- Body of a robot's elbow joint; 60 a year.
- Datum: centre of its open mouth, z inward along the joint axis.
- Reducer: 70 mm in diameter, seats at z = 23.5, held by eight M2.5 screws on a 64 mm circle that need 6 mm of thread.
- Stator: 50 mm in diameter, z = 28.5 to 40.5, windings 4 mm beyond each end.
- Shaft bearing: 24 mm outside, z = 46.5 to 51.5.
- Arm collar: axis square to the joint's at z = 46, shoulder 48.5 mm out, spigot 64.94 mm in diameter and 8.7 mm long. Eight radial M3 threads 4.5 mm in, one 6° out of pitch.
- Behind the bearing: brake solenoid, encoder reader and a 67 mm circuit board on 27 mm posts, under a removable cap. Cores pass from board to arm.
- Load: 37 N m peak, about the joint axis or bending the collar joint. IP54.

Two cylinders crossing at right angles, hollow in both directions, would waste most of a solid block. Sand casting in A356 with two cores suits 60 a year; the foundry heat treats it to T6 for the small threads.

The barrel is 75 mm across, which leaves 2.5 mm round the reducer. The seats for reducer, stator and bearing get narrower inward, so one setting from the mouth bores them all in line. Beside the stator the barrel stays thick, because the reducer's screws thread into that shoulder. At peak they share 37 / (8 × 0.032) = 145 N each.

A 7 mm wall behind the motor holds the bearing and the threads for solenoid, reader and board posts. The 68 mm room beyond clears the board by 0.5 mm.

The 72 mm neck has a 65 mm socket for the collar. A 33 mm pocket behind it opens into the board's room and lets the cores through.

The neck's top reaches z = 82, while the cap's seat crosses the axis at z = 75. The seat slopes 14° and rises toward the neck, so it clears it; a level seat at that height would cut in.

The model, in CadQuery:

```python
"""Medium housing."""

import cadquery as cq

PITCH = {2: 0.4, 2.5: 0.45, 3: 0.5, 4: 0.7, 5: 0.8, 6: 1, 8: 1, 12: 1.5, 14: 1.5, 16: 1.5, 20: 1.5}  # M8 and over are fine threads
CLEARANCE = {2.5: 2.9, 3: 3.4, 4: 4.5, 5: 5.5, 6: 6.6}  # ISO 273 medium
SUNK_HEAD = 2.24  # ISO 10642, head over thread diameter
LEAD_IN = 0.5

# z runs from the housing's mouth to its cap; the neck points along x.
r = 37.5  # barrel
axis_z = 46  # the neck's axis
neck = 48.5  # the neck's face
crown = 29  # the cap's seat, beyond the neck's axis
slant = 14  # of that seat, degrees
screws = 8  # in each ring of screws
gear_screw = 2.5
gear_r = 35  # the output bearing's outer ring
gear_seat = 23.5
stator_r = 25
stack = 12
winding = 4  # height of the end windings
air_r = 17.5  # the stator's bore

neck_r = r - 1.5
socket_r = r - 5
room_r = r - 3.5
post_r = r - 8
stack_z = gear_seat + 1 + winding
bearing_z = stack_z + stack + winding + 2
wall_z = bearing_z + 7
lead_r = (stator_r + air_r) / 2
gear_grip = round(2.4 * gear_screw)  # thread that the reducer's screws hold by
pocket_r = axis_z - gear_seat - 6
pocket_x = stator_r + 3.5

NECK_BLEND = 2
SOCKET_L = 9
RADIAL_SUNK = 0.3
ODD_SCREW = 6  # one screw of each socket stands so many degrees out of pitch, so that the two sides fit one way only
BEARING_OD = 24
BEARING_W = 5
BEARING_LIP = 21
BEARING_SEAT = BEARING_OD + 0.02
SOLENOID_R = 18.5
SOLENOID_ANGLE = 322
STUD_D = 5
READER_R = 23.5
READER_ANGLE = 135
READER_SPREAD = 25
LEAD_ANGLE = 265
LEAD_HOLE = 5


def tapped(places, size, depth, drilled):
    """Threads down to depth, with their core holes drilled deeper."""
    core = places.circle((size - PITCH[size]) / 2).extrude(-drilled)
    return places.circle(size / 2).extrude(-depth).union(core)


def drill_points(places, size, drilled):
    core_r = (size - PITCH[size]) / 2
    point = cq.Solid.makeCone(core_r, 0, 0.6 * core_r, cq.Vector(0, 0, -drilled), cq.Vector(0, 0, -1))
    return places.eachpoint(lambda loc: point.moved(loc), True)


# Barrel and neck with their blend, the barrel longer than it ends up.
barrel = cq.Workplane(cq.Plane((0, 0, 0), (-1, 0, 0), (0, 0, 1))).cylinder(
    axis_z + r + 15, r, centered=(True, True, False)
)
neck_body = cq.Workplane(cq.Plane((0, 0, axis_z), (0, 0, 1), (1, 0, 0))).cylinder(
    neck, neck_r, centered=(True, True, False)
)
casting = (
    barrel.union(neck_body)
    .edges()
    .filter(lambda e: e.geomType() == "BSPLINE")
    .fillet(NECK_BLEND)
)

# The cap's seat
cap_seat = cq.Plane(cq.Location((0, 0, axis_z + crown), (0, -slant, 0)))
casting = casting.cut(cq.Workplane(cap_seat).box(200, 200, 100, centered=(True, True, False)))

# Steps from the mouth: reducer, stator, end winding, bearing, lip; then the room under the cap
top = axis_z + 2 * r
stator_bore = stator_r + 0.025
bores = (
    cq.Workplane("XZ")
    .polyline([
        (0, 0),
        (gear_r + LEAD_IN, 0),
        (gear_r, LEAD_IN),
        (gear_r, gear_seat),
        (stator_bore + LEAD_IN, gear_seat),
        (stator_bore, gear_seat + LEAD_IN),
        (stator_bore, stack_z + stack),
        (stator_r - 1, stack_z + stack),
        (stator_r - 1, bearing_z),
        (BEARING_SEAT / 2 + LEAD_IN, bearing_z),
        (BEARING_SEAT / 2, bearing_z + LEAD_IN),
        (BEARING_SEAT / 2, bearing_z + BEARING_W),
        (BEARING_LIP / 2, bearing_z + BEARING_W),
        (BEARING_LIP / 2, wall_z),
        (room_r, wall_z),
        (room_r, top),
        (0, top),
    ])
    .close()
    .revolve(360, (0, 0, 0), (0, 1, 0))
)
casting = casting.cut(bores)

# socket, and the cable pocket that opens into the room under the cap
socket = (
    cq.Workplane("XZ", origin=(neck, 0, axis_z))
    .polyline([
        (0, 0),
        (0, socket_r + LEAD_IN),
        (-LEAD_IN, socket_r),
        (-SOCKET_L, socket_r),
        (-SOCKET_L, pocket_r),
        (pocket_x - neck, pocket_r),
        (pocket_x - neck, 0),
    ])
    .close()
    .revolve(360, (0, 0, 0), (1, 0, 0))
)
casting = casting.cut(socket)

# Reducer screws, tapped upwards from the reducer's seat
reducer = cq.Workplane(cq.Plane((0, 0, gear_seat), (1, 0, 0), (0, 0, -1))).polarArray(
    gear_r - 3, 180 / screws, 360, screws
)
casting = casting.cut(tapped(reducer, gear_screw, gear_grip + 1, gear_grip + 2.2))

# Holes in the wall between the motor and the room under the cap
wall = cq.Workplane("XY", origin=(0, 0, wall_z))
board_posts = wall.polarArray(post_r, 60, 360, 3)
reader_posts = wall.polarArray(READER_R, READER_ANGLE - READER_SPREAD, 2 * READER_SPREAD, 2)
solenoid = wall.polarArray(SOLENOID_R, SOLENOID_ANGLE, 360, 1)
motor_leads = wall.polarArray(lead_r, LEAD_ANGLE, 360, 1)
casting = (
    casting.cut(tapped(board_posts, 3, 7, 8.5))
    .cut(tapped(reader_posts, 3, 8, 8.8))
    .cut(tapped(solenoid, STUD_D, 9, 10.5))
    .cut(motor_leads.circle(LEAD_HOLE / 2).extrude(bearing_z - wall_z))
)

# the drills' points, which break into the motor's room
casting = casting.cut(drill_points(reader_posts, 3, 8.8)).cut(drill_points(solenoid, STUD_D, 10.5))

# The screw holes round the socket. A rubber band, stretched over the neck, covers them once the screws are in.
hole_r = CLEARANCE[3] / 2
sink_r = SUNK_HEAD * 3 / 2 + RADIAL_SUNK
hole_depth = neck_r - socket_r + 0.5
screw_hole = (
    cq.Workplane("XZ", origin=(neck - SOCKET_L / 2, 0, axis_z + neck_r))
    .polyline([
        (0, 1),
        (sink_r + 1, 1),
        (hole_r, hole_r - sink_r),
        (hole_r, -hole_depth),
        (0, -hole_depth),
    ])
    .close()
    .revolve(360, (0, 0, 0), (0, 1, 0))
)
for k in range(screws):
    angle = 180 / screws + 360 * k / screws + (ODD_SCREW if k == 0 else 0)
    casting = casting.cut(screw_hole.rotate((0, 0, axis_z), (1, 0, axis_z), angle))

result = casting
```
